Each of a drone's two legs ends in a foot that runs fore and aft. This part is the long member of that foot.

Datum: the leg's axis.
- The leg's fitting surrounds the part over 28 mm, centred on the datum, with a bore of 18.1 mm. It is fixed there for good.
- Rubber caps for 18 mm round stock cover 27 mm of each end and add 3 mm beyond it. They are 28 mm across, with their outer ends rounded by 5 mm, and touch the ground.
- The aircraft's mass lies behind the legs. Ground contact must reach at least 150 mm ahead of the datum and 260 mm behind it.
- The leg brings down 122 N standing and 244 N in a flat landing, with the mass about 95 mm behind the datum.
- The fitting's underside touches the ground once the part has sagged about 1.5 mm.
- Dry ground, grass and gravel; light and cheap to replace. 120 a year.

A plain tube does all of this. It is sawn from phenolic laminate tube, 18 mm outside to suit fitting and caps, with a 1.5 mm wall, and weighs about 50 g.

The length is 460 mm: 168 mm ahead of the leg and 292 mm behind. With the caps, less their 5 mm rounding, contact reaches 166 and 290 mm.

The rear end is the hard case. The tube sags until the fitting grounds, and its rear end then holds up the mass behind the fitting's edge. In a flat landing that is 244 N x (95 - 14) mm / 296 mm³ = 67 MPa, against roughly 100 MPa for the laminate. Standing, half of that bends the end by about 12 mm, which I accept.

If the whole 244 N came on the rear end alone, 266 mm from the fitting, the stress would be about 220 MPa and the tube would break. I accept that too, since a thicker wall would be carried on every flight. The tube has no holes, which would weaken it beside the fitting.

CAD program (FreeCAD, mm):

```python
"""Skid. It runs along z from its front end at z = 0 to its rear end; the leg's axis crosses it at z = 168.

SKID_FROM and SKID_TO are counted rearward from a point 72 mm behind the leg's axis."""

import FreeCAD as App
import Part
from FreeCAD import Vector

LEG_WALL = 1.5
SKID_D = 18
SKID_FROM = -240
SKID_TO = 220
diameter = SKID_D
wall = LEG_WALL
length = SKID_TO - SKID_FROM

pipe = Part.makeCylinder(diameter / 2, length)
pipe = pipe.cut(Part.makeCylinder(diameter / 2 - wall, length))

result = pipe
Part.show(result)
```
